- Job: weatherproof body of a six-rotor survey drone. A metal frame inside carries the rotor thrust.
- Datum: centre of the outer belly face, z up, x forward.
- Six arm sockets leave level at z 39, at ±30°, ±90° and ±150°. Each has a seat 38.2 mm across and 18 mm long, and a shoulder 42 mm across that faces inward at radius 294.
- A frame plate 298 mm across lies on the belly inside and goes in from above. So do two batteries, 190 x 156 mm together, which stand up past the rim.
- A dome, 345 mm across its rim, sits at z 91.5 and is pulled down on foam tape by three latches at 0° and ±120°.
- A satellite mast with a 27 mm foot stands at z 71, radius 253, bearing 150°.
- A downward status light, 18 mm across, sits at x -204, z 10.
- A belly plate lies under the skin. Through both, four landing legs bolt to the frame plate with three M4 each, and a payload mount hangs from four M3 on 68 x 116 mm. The frame's own twelve M4 screws have their heads, 7.6 mm across, within the belly's skin.
- An M16 payload socket and an M7 arming button go through the belly, and two aerials through the underside at the -90° stub.
- Rain and sun.
- 50 a year. No mould above a few thousand euros.

A closed hollow body with six stubs, at 50 a year and on a cheap mould, suits rotomoulding. PA6 is tough, and the frame takes the thrust, so a 2.5 mm skin is enough.

The mould opens along z. Flank and stubs are widest near z 39, and the tail boss that holds the light is drafted both ways from there, so both halves pull free. The stubs, and the swell that carries the boss, run into the body through 14 and 9 mm blends, which help the powder to coat an even wall.

The body is moulded shut and opened afterwards. A 302 mm hatch passes the 298 mm plate with 2 mm all round. A rim shelf carries the dome, and a raised lip inside it takes the foam tape and keeps water out.

Moulded bores aren't accurate, so each stub is bored to 38.5 mm, 30 mm deep. That leaves 0.15 mm round the socket's seat for adhesive. The stub's end is 43 mm across, which covers the 42 mm shoulder.

CAD program (CadQuery, mm):

```python
"""Hull. Here z counts from the ground under the landing gear, so the brief's datum lies at z 328."""

import math
import cadquery as cq

ARM_Z = 367
ARMS = {1: -90, 2: 90, 3: 30, 4: -150, 5: -30, 6: 150}  # bearing of each arm
MAST_ARM, AERIAL_ARM = 6, 1
HULL_WALL = 2.5
BELLY_Z, SHELF_Z, LIP_Z = 328, 419.5, 427.5
HULL_SIDE = [(149, BELLY_Z), (170, BELLY_Z), (179, 336), (177.5, 360), (176, 385), (174.1, 415)]  # control points of the flank
HULL_RIM = [(173.9, SHELF_Z), (167.8, SHELF_Z), (164.8, LIP_Z), (0, LIP_Z)]  # shelf, and the lip that carries the gasket
HATCH_R = 151
STUB_END, STUB_D, STUB_BLEND = 294, 43, 14
STUB_SIDE = [(277, STUB_D / 2), (259, STUB_D / 2), (246, 30.5), (140, 30.5)]  # control points of the taper
STUB_BORE, STUB_BORE_DEPTH = 38.5, 30
PAD_D, PAD_R, PAD_Z = 27, 253, 399  # mast seats on the front and rear stubs
SIDE_PAD_R, SIDE_PAD_Z = 206, 402  # those on the side stubs stand further in
TAIL_X, TAIL_D, TAIL_LOW, TAIL_TOP = -204, 28, 338, 400
TAIL_WEB, TAIL_BLEND = [(TAIL_X, 22, 42), (-160, 52, 58)], 9  # x, wide, high
TAIL_RECESS_Z, TAIL_RECESS_H, TAIL_RECESS_DEPTH = 362, 8, 0.9
SEAT_PITCH, SPOT_D, SPOT_DEPTH = 14, 2.5, 0.75  # each free seat has two drill spots for a mast's screws
JACK_R, JACK_Z, JACK_HOLE = 250, 340, 6.5  # hole for an SMA bulkhead jack
STUB_AERIAL_R = 176
STUB_AERIAL_D = 7
STUB_AERIAL_Z = 341
LENS_HOLE = 18.5
OUTLET_AT, OUTLET_HOLE = (116, 22), 16.2  # GX16 payload socket
BUTTON_AT, BUTTON_HOLE = (116, -22), 7.2  # arming button in the belly
VENT_AT, VENT_D = (-120, 0), 5  # drain and barometer vent
LATCHES = {1: -120, 2: 120, 3: 0}
LATCH_R, LATCH_Z, LATCH_LEAN = 174.4, 411, 3.3
LATCH_HOLES = (-10, -21)
SOCKET_IN = 113
STUB_PIN_X = 283
PIN_HOLE = 2.8
PIN_ANGLES = (45, 135, 225, 315)
MAST_HOLE = 5
RIVET_NUT_D = 5
SHEET = 1.5
UNDER_Z = BELLY_Z - SHEET
ROOT_SCREWS = (15.5, 30.5)
ISOLATORS = (68, 116)
SKID_Y = 305
SLEEVE_D = 20
SKID_Z = SLEEVE_D / 2
TEE_X = 113
TEE_FLOOR = 8
LEG_BEND_R = 285
LEG_TOP_L = 30
LEG_SPLAY, LEG_LEAN, LEG_TURN, LEG_SLOPE = 9.5, 8, 11, 20  # at the foot: inward, toward the middle, about itself; at the top: below level
GLUE_PLAY = 0.2
BRACKET_DROP = 9
BRACKET_BOLTS = [(7, -14), (7, 14), (-15.5, 0)]
CORNERS = [(1, 1), (-1, 1), (1, -1), (-1, -1)]
X, Y, Z = (1, 0, 0), (0, 1, 0), (0, 0, 1)


def sin(angle):
    return math.sin(math.radians(angle))


def cos(angle):
    return math.cos(math.radians(angle))


def polar(radius, angle):
    return radius * cos(angle), radius * sin(angle)


def grid(size):
    return [(sx * size[0] / 2, sy * size[1] / 2) for sx, sy in CORNERS]


def pos(x=0, y=0, z=0):
    return cq.Location((x, y, z))


def turn(axis, angle):
    return cq.Location((0, 0, 0), axis, angle)


def point(place, x=0, y=0, z=0):
    return cq.Vector(*(place * pos(x, y, z)).toTuple()[0])


def way(place, x=0, y=0, z=0):
    return point(place, x, y, z) - point(place)


def on_arm(n):
    return turn(Z, ARMS[n])


def along_arm(n, x=0):
    """z outward along the stub, y up."""
    return on_arm(n) * cq.Plane((x, 0, ARM_Z), (0, 1, 0), (1, 0, 0)).location


def radial(angle, radius, z=0):
    """z outward from the axis."""
    return turn(Z, angle) * pos(radius, 0, z) * turn(Y, 90)


SEATS = {n: on_arm(n) * (pos(SIDE_PAD_R, 0, SIDE_PAD_Z) if abs(ARMS[n]) == 90 else pos(PAD_R, 0, PAD_Z)) for n in ARMS}
MAST_NUTS = [SEATS[MAST_ARM] * pos(0, s * SEAT_PITCH / 2) for s in (1, -1)]
SEAT_SPOTS = [seat * pos(0, s * SEAT_PITCH / 2) for seat in (pos(TAIL_X, 0, TAIL_TOP), *(SEATS[n] for n in ARMS if n != MAST_ARM)) for s in (1, -1)]
JACK = on_arm(AERIAL_ARM) * pos(JACK_R, 0, JACK_Z)
STUB_AERIAL = on_arm(AERIAL_ARM) * pos(STUB_AERIAL_R, 0, STUB_AERIAL_Z)
LATCH = pos(LATCH_R, 0, LATCH_Z) * turn(Y, 90 - LATCH_LEAN) * turn(Z, 180)
LATCH_SCREWS = [turn(Z, a) * LATCH * pos(x, 0, 0) for a in LATCHES.values() for x in LATCH_HOLES]


def on_skid(sy):
    return pos(0, sy * SKID_Y, SKID_Z) * turn(X, sy * LEG_SPLAY)


def at_foot(sx, sy):
    """z up the leg, x the way that it bends."""
    return on_skid(sy) * pos(sx * TEE_X, 0, 0) * turn(Y, -sx * LEG_LEAN) * pos(0, 0, TEE_FLOOR) * turn(Z, sy * (sx * LEG_TURN - 90))


FOOT = at_foot(1, 1)
RISE_ALONG, RISE_ACROSS = way(FOOT, z=1).z, way(FOOT, x=1).z
LEG_BEND = math.degrees(math.acos(sin(LEG_SLOPE) / math.hypot(RISE_ALONG, RISE_ACROSS)) + math.atan2(RISE_ACROSS, RISE_ALONG))
LEG_FOOT_L = (UNDER_Z - BRACKET_DROP - point(FOOT).z - LEG_TOP_L * sin(LEG_SLOPE) - RISE_ACROSS * LEG_BEND_R * (1 - cos(LEG_BEND))) / RISE_ALONG - LEG_BEND_R * sin(LEG_BEND)
LEG_TOP = pos(LEG_BEND_R * (1 - cos(LEG_BEND)), 0, LEG_FOOT_L + LEG_BEND_R * sin(LEG_BEND)) * turn(Y, LEG_BEND) * pos(0, 0, LEG_TOP_L)


def at_bracket(sx, sy):
    """Under the belly plate, above the leg's end, x outward."""
    top = at_foot(sx, sy) * LEG_TOP
    end, out = point(top), way(top, z=-1)
    return pos(end.x, end.y, UNDER_Z) * turn(Z, math.degrees(math.atan2(out.y, out.x)))


BRACKETS = [at_bracket(*corner) for corner in CORNERS]
LEG_BOLTS = [point(place, x, y).toTuple()[:2] for place in BRACKETS for x, y in BRACKET_BOLTS]
ROOT_HOLES = [polar(SOCKET_IN + x, a) for a in ARMS.values() for x in ROOT_SCREWS]


def left(v):
    return cq.Vector(-v.y, v.x)


def inside(controls, wall, count):
    """Points that lie a wall's thickness to the left of a curve."""
    curve = cq.Edge.makeBezier([cq.Vector(*p) for p in controls])
    return [curve.positionAt(k / count) + left(curve.tangentAt(k / count)) * wall for k in range(count + 1)]


def copies(shape, places):
    return cq.Workplane().newObject([shape.moved(place) for place in places])


def blend(body, tool, radius):
    """Unite two bodies and round the edges where they meet."""
    old = cq.Compound.makeCompound([*body.edges().vals(), *tool.edges().vals()])

    def is_new(edge):
        return cq.Vertex.makeVertex(*edge.positionAt(0.4).toTuple()).distance(old) > 0.01

    return body.union(tool).edges().filter(is_new).fillet(radius)


def stub_body(wall, end):
    points = inside(STUB_SIDE, wall, 12)
    return (
        cq.Workplane(cq.Plane((0, 0, ARM_Z), (1, 0, 0), (0, 1, 0)))
        .spline(points)
        .lineTo(points[-1].x, 0)
        .lineTo(end, 0)
        .lineTo(end, points[0].y)
        .close()
        .revolve(360, (0, 0, 0), (1, 0, 0))
    )


def hull_body(wall, stub_end):
    """The closed shape as it leaves the mould; with a wall, the room inside it."""
    side = inside(HULL_SIDE, wall, 20)
    corners = [cq.Vector(*p) for p in (HULL_SIDE[-1], *HULL_RIM)]
    normals = [left((b - a).normalized()) for a, b in zip(corners, corners[1:])]
    rim = [p + (a + b) * (wall / (1 + a.dot(b))) for p, a, b in zip(corners[1:], normals, [*normals[1:], normals[-1]])]
    edge, root = max(2 - wall, 0.3), 1.5 + wall

    profile = cq.Workplane("XZ").spline(side)
    for before, corner, after, r in zip([side[-1], *rim], rim, rim[1:], (edge, root, edge)):
        a, b = (before - corner).normalized(), (after - corner).normalized()
        reach = r / math.tan(a.getAngle(b) / 2)
        start, end = corner + a * reach, corner + b * reach
        profile = profile.lineTo(start.x, start.y).tangentArcPoint((end.x, end.y), relative=False)
    hull = profile.lineTo(0, rim[-1].y).lineTo(0, side[0].y).close().revolve(360, (0, 0, 0), (0, 1, 0))

    stub = stub_body(wall, stub_end - wall)
    hull = blend(hull, copies(stub.val(), [on_arm(n) for n in ARMS]), STUB_BLEND + wall)

    # the swell that carries the tail boss
    (x1, wide1, high1), (x2, wide2, high2) = TAIL_WEB
    web = (
        cq.Workplane("YZ", origin=(x1, 0, ARM_Z))
        .ellipse(wide1 / 2 - wall, high1 / 2 - wall)
        .workplane(offset=x2 - x1)
        .ellipse(wide2 / 2 - wall, high2 / 2 - wall)
        .loft(ruled=True)
    )
    hull = blend(hull, web, TAIL_BLEND + wall)

    # drafted both ways from the parting
    r = TAIL_D / 2 - wall
    outline = (
        cq.Workplane()
        .moveTo(r - 0.7, TAIL_LOW + wall)
        .threePointArc((r, ARM_Z), (r - 0.9, TAIL_TOP - wall))
        .lineTo(0, TAIL_TOP - wall)
        .lineTo(0, TAIL_LOW + wall)
        .close()
        .val()
    )
    tail = cq.Sketch().face(outline).vertices("not <X").fillet(edge).reset()
    hull = hull.union(
        cq.Workplane(cq.Plane((TAIL_X, 0, 0), (-1, 0, 0), (0, 1, 0))).placeSketch(tail).revolve(360, (0, 0, 0), (0, 1, 0))
    )

    pad = cq.Solid.makeCone(PAD_D / 2 + 0.6 - wall, PAD_D / 2 - 0.4 - wall, 18, cq.Vector(0, 0, -18 - wall))
    for seat in SEATS.values():
        hull = blend(hull, copies(pad, [seat]), root)
        if not wall:
            hull = hull.faces(cq.selectors.NearestToPointSelector(point(seat).toTuple())).edges().fillet(1.5)

    # flat seat for the aerial's jack
    jack_seat = cq.Solid.makeCone(8 - wall * 2 / 3, 13 - wall * 2 / 3, 12, cq.Vector(0, 0, wall))
    return hull.union(copies(jack_seat, [JACK]))


STUB_PINS = [along_arm(n, STUB_PIN_X) * radial(a, STUB_D / 2) for n in ARMS for a in PIN_ANGLES]
BELLY_HOLES = [(4.5, LEG_BOLTS), (3.4, grid(ISOLATORS)), (OUTLET_HOLE, [OUTLET_AT]), (VENT_D, [VENT_AT])]
HULL_HOLES = [(PIN_HOLE, STUB_PINS), (3.4, LATCH_SCREWS), (MAST_HOLE, [SEATS[MAST_ARM]]), (RIVET_NUT_D, MAST_NUTS), (JACK_HOLE, [JACK]),
              (STUB_AERIAL_D + GLUE_PLAY, [STUB_AERIAL * pos(0, 0, -5)]), (LENS_HOLE, [pos(TAIL_X, 0, TAIL_LOW)]), (BUTTON_HOLE, [pos(*BUTTON_AT, BELLY_Z)]),
              *((d, [pos(x, y, BELLY_Z) for x, y in places]) for d, places in (*BELLY_HOLES, (9, ROOT_HOLES)))]


def cylinder(d, length):
    return cq.Solid.makeCylinder(d / 2, length, cq.Vector(0, 0, -length / 2))


skin, room = hull_body(0, STUB_END), hull_body(HULL_WALL, STUB_END + 10)
hull = skin.cut(room)
hull = hull.cut(copies(cylinder(2 * HATCH_R, 3 * HULL_WALL), [pos(0, 0, LIP_Z)]))
hull = hull.cut(copies(cylinder(STUB_BORE, 2 * STUB_BORE_DEPTH), [along_arm(n, STUB_END) for n in ARMS]))
for d, places in HULL_HOLES:
    hull = hull.cut(copies(cylinder(d, 14), places))
hull = hull.cut(copies(cq.Solid.makeCone(0, SPOT_D, 2 * SPOT_DEPTH, cq.Vector(0, 0, -SPOT_DEPTH)), SEAT_SPOTS))
hull = hull.cut(
    cq.Workplane(origin=(TAIL_X - TAIL_D / 2, 0, TAIL_RECESS_Z))
    .box(2 * TAIL_RECESS_DEPTH, TAIL_D, TAIL_RECESS_H, centered=(True, True, False))
)

result = hull
```
